This cam steps a table by 45 degrees per turn, smoothly, and locks it for at least 75 degrees of the turn. Take the cam's axis and middle plane as datum.

The table's axis crosses at right angles, 180 mm away. Eight rollers, 47 mm in diameter, point outwards from it 45 degrees apart and fill the radii from 87 to 111 mm, level with your axis. The body that carries them is 172 mm across. At assembly the shaft can be shifted up to 0.2 mm towards the table to remove play.

The shaft seat is 69.99 mm with a 20 x 12 x 100 key standing 4.5 mm proud. A collar stops the cam 67 mm from the middle; a nut clamps the other end. The casing roof is 105 mm above the axis, falling to 99 mm at 67 mm from the middle.

A roller presses with up to 10.7 kN. The cam runs in oil at 60 rpm. We need 300 a year.

One rib does both jobs. It runs straight for 90 degrees, straddled by two rollers, and winds sideways for 270 by a modified sine law. Because the rollers are radial, the rib is tapered and can be wedged between them. I cut it for centres 0.12 mm closer than 180, inside the available shift.

A 10.7 kN roller gives about 870 MPa on the flank, so the steel is 41CrAlMo7, nitrided. Nitriding distorts little, which matters because the track is milled before it. The ring is turned, its bore ground, and the whole track milled on five axes from that bore. The flanks are then polished.

The idle flank is relieved by 0.7 mm, so a driving roller touches one side only. The track's floor lies 5.5 mm beyond the roller ends, with a 5.5 mm root radius for the ball cutter. The 88.5 mm throat clears the roller carrier by 2.5 mm. The ends taper to 188 mm in diameter to pass under the roof, and thin rib ends that carry no roller are cut away.

The part in CadQuery (millimetres):

```python
"""Cam. One tapered rib on a toughened core, finish-milled from the ground bore, then nitrided and polished"""

from math import atan2, cos, degrees, pi, radians, sin, sqrt
import cadquery as cq

CENTRES = 180
STOPS, DRIVE_ANGLE = 8, 270
STEP, DWELL = 360 / STOPS, 360 - DRIVE_ANGLE
BREAK = 1
ROLLER_D = 47
ROLLER_AT = 87
RIB_W = 3
STUD_AT = ROLLER_AT - RIB_W
CAM_D, CAM_W, CAM_BORE, THROAT_R, TRACK_FLOOR, ROOT_R = 200, 134, 70, 88.5, 116.5, 5.5
CAM_END_D, CAM_RIM_W = 188, 108
TRIM_R, TRIM_W, TRIM_AT, TRIM_FROM, TRIM_ARC = 103, 50, 30, 215, 255  # the rib's thin ends are cut away where they carry no roller
TAKE_UP = 0.12  # the rib is cut for centres this much closer; shifting the shaft towards the table takes it up
IDLE_RELIEF, HANDOVER, OVERLAP, RAMP = 0.7, 2, 1, 4  # a flank carries from just past the cam's middle until the next has taken over
SECTIONS = 80  # in each move of the track
KEY_W = 20
KEY_RISE = 4.9


def table_angle(cam_angle):
    """Modified sine motion, both angles counted from the middle of a dwell."""
    turns, rest = divmod(cam_angle - DWELL / 2, 360)
    t = min(rest / DRIVE_ANGLE, 1)
    if 1 / 8 < t < 7 / 8:
        s = 2 + pi * t - 9 / 4 * sin((4 * t + 1) * pi / 3)
    else:
        s = 4 * round(t) + pi * t - sin(4 * pi * t) / 4
    return STEP * (turns + s / (4 + pi))


def track_section(cam_angle):
    """The lines along which a roller meets or passes each flank, closed over the track's floor and mouth."""
    swing = radians(table_angle(cam_angle) - STEP / 2)
    rate = (table_angle(cam_angle + 0.01) - table_angle(cam_angle - 0.01)) / 0.02
    turn = radians(cam_angle)

    def point(along, aside):
        radius = CENTRES - TAKE_UP - along * cos(swing)
        lead = atan2(along * rate, radius)
        across = aside * cos(lead)
        x, y = radius + across * sin(swing), aside * sin(lead)
        z = along * sin(swing) + across * cos(swing)
        return cq.Vector(x * cos(turn) + y * sin(turn), y * cos(turn) - x * sin(turn), z)

    def eased(angle):
        u = min(1, max(0, HANDOVER - angle, angle - HANDOVER - STEP - OVERLAP) / RAMP)
        return IDLE_RELIEF * (u - sin(2 * pi * u) / (2 * pi))

    mouth, root, sag = STUD_AT - 2, TRACK_FLOOR - ROOT_R, ROOT_R * (1 - cos(pi / 4))
    flanks = {side: side * (ROLLER_D / 2 + eased(-side * degrees(swing))) for side in (1, -1)}
    walls, corners = [], []
    for side, flank in flanks.items():
        top, middle, foot = (point(along, flank) for along in (mouth, (mouth + root) / 2, root))
        walls.append(cq.Edge.makeBezier([top, middle * 2 - (top + foot) * 0.5, foot]))
        corners.append(
            cq.Edge.makeThreePointArc(
                foot, point(TRACK_FLOOR - sag, flank - side * sag), point(TRACK_FLOOR, flank - side * ROOT_R)
            )
        )
    across_floor = cq.Edge.makeLine(point(TRACK_FLOOR, flanks[1] - ROOT_R), point(TRACK_FLOOR, flanks[-1] + ROOT_R))
    across_mouth = cq.Edge.makeLine(point(mouth, flanks[-1]), point(mouth, flanks[1]))
    return cq.Wire.assembleEdges([walls[0], corners[0], across_floor, corners[1], walls[1], across_mouth])


def polar(radius, angle):
    return radius * cos(radians(angle)), radius * sin(radians(angle))


starts = [DWELL / 2 + 360 * turn for turn in (-1, 0, 1)]  # a roller enters, crosses the middle and leaves
moves = [
    cq.Solid.makeLoft([track_section(start + DRIVE_ANGLE * k / SECTIONS) for k in range(SECTIONS + 1)])
    for start in starts
]
dwells = [
    cq.Solid.revolve(
        cq.Face.makeFromWires(track_section(start), []), DWELL, cq.Vector(0, 0, 0), cq.Vector(0, 0, 1)
    )
    for start in starts[1:]
]

end = [(CAM_BORE, CAM_W / 2 - BREAK), (CAM_BORE + 2 * BREAK, CAM_W / 2), (CAM_END_D, CAM_W / 2), (CAM_D, CAM_RIM_W / 2)]
throat_z = sqrt(THROAT_R**2 - (CENTRES - CAM_D / 2) ** 2)
cam = (
    cq.Workplane("XZ")
    .polyline([(d / 2, -z) for d, z in end] + [(CAM_D / 2, -throat_z)])
    .threePointArc((CENTRES - THROAT_R, 0), (CAM_D / 2, throat_z))
    .polyline([(d / 2, z) for d, z in reversed(end)], includeCurrent=True)
    .close()
    .revolve(360, (0, 0, 0), (0, 1, 0))
)

trim_start, trim_end = -TRIM_FROM - TRIM_ARC, -TRIM_FROM
trim_middle = (trim_start + trim_end) / 2
inner, outer = TRIM_R - TRIM_W / 2, TRIM_R + TRIM_W / 2
trim = (
    cq.Workplane("XY", origin=(0, 0, TRIM_AT))
    .moveTo(*polar(outer, trim_start))
    .threePointArc(polar(outer, trim_middle), polar(outer, trim_end))
    .tangentArcPoint(polar(inner, trim_end), relative=False)
    .threePointArc(polar(inner, trim_middle), polar(inner, trim_start))
    .tangentArcPoint(polar(outer, trim_start), relative=False)
    .close()
    .extrude(CAM_W / 2)
)
cam = cam.cut(trim).cut(trim.rotate((0, 0, 0), (1, 0, 0), 180))

for track in moves + dwells:
    cam = cam.cut(track)

keyway = cq.Workplane("XY").box(CAM_BORE / 2 + KEY_RISE, KEY_W, CAM_W, centered=(False, True, True))
result = cam.cut(keyway)
```
